The knee of a prosthetic leg needs a side bearing between its swinging head and each cheek of the frame. The head is 44 mm wide, centred between cheeks 46 mm apart. Both are 7075 aluminium. A 12 mm steel shaft passes through; in each cheek it runs in a bush 16 mm across that ends level with the cheek's inner face.

Measured from the shaft's axis, the flat faces reach at least 11 mm everywhere, and the gap is free out to 17 mm. Leave about 0.2 mm of total end play, since the widths scatter by up to 0.18 mm.

Allow for 250 N of sideways thrust, up to 135° of swing, and no lubrication. One goes on each side: 600 a year.

Each gap is 1 mm. A washer 0.9 mm thick on both sides leaves 0.2 mm of play in all, just more than the widths can scatter, so the knee can't bind.

Acetal slides dry on aluminium and doesn't scratch it. The washer is turned from rod and parted off to thickness, which needs no tool beyond the lathe's own.

The hole is 12.3 mm, loose on the 12 mm shaft, because the bushes do the guiding. The outside is 26 mm. That reaches well past the 16 mm bush onto the cheek, and overhangs the narrowest part of the faces by no more than 2 mm. The ring has 412 mm² of face, so 250 N press on it with about 0.6 MPa; the small overhang hardly changes that.

CAD program (FreeCAD, mm):

```python
"""Thrust washer."""

import FreeCAD as App
import Part
from FreeCAD import Vector

HEAD_HALF = 22
SHAFT_D = 12
KNEE_PLAY = 0.2  # along the shaft, between head, thrust washers and cheeks, whose widths scatter by 0.18 at worst
CHEEK_IN = 23


def post(d, low, high):
    """A cylinder from low to high along z."""
    return Part.makeCylinder(d / 2, high - low, Vector(0, 0, low))


inner = SHAFT_D + 0.3
outer = 26
high = CHEEK_IN - HEAD_HALF - KNEE_PLAY / 2

ring = post(outer, 0, high).cut(post(inner, 0, high))

result = ring
Part.show(result)
```
